This is the rear panel of a free-standing three-tread step, which hospital staff drag about by hand. It closes the tall end, carries the rear edge of the top tread and keeps the step from leaning sideways.

Taking the floor as datum, the underside of the top tread is at 447 mm. The two side boards stand 764 apart, inside to inside. A person may put 2000 N on the tread's rear edge. The floor gets mopped, and the whole step should stay light. Quantity: 300 a year.

The panel fills the opening exactly: 764 wide and 447 high. What is left to choose is the board.

Plywood is light, takes glue on its edges and keeps its shape better than particle board when the floor is mopped; paint seals it. I take 18 mm. The load asks for little: 2000 N over 764 x 18 is 0.15 MPa. The thickness is there for the joints, since it gives both sides a glue face 18 wide, and those joints are what stops the step from racking. The tread rests on the upper edge.

It is a plain rectangle without holes or rebates, routed from sheet, so either face can go outward. It weighs about 4 kg.

The part in build123d (millimetres):

```python
"""Step back."""

from build123d import *

RISE = 155
STEP_W = 800
BOARD_T = 18


def block(xs, ys, zs, mode=Mode.ADD):
    """A box between two values on each axis; one value is a half width."""
    spans = [sorted(v) if isinstance(v, (list, tuple)) else (-v, v) for v in (xs, ys, zs)]
    with Locations(tuple(a for a, _ in spans)):
        Box(*(b - a for a, b in spans), align=Align.MIN, mode=mode)


STEP_IN = STEP_W - 2 * BOARD_T

with BuildPart() as part:
    block((0, BOARD_T), STEP_IN / 2, (0, 3 * RISE - BOARD_T))

result = part.part
```
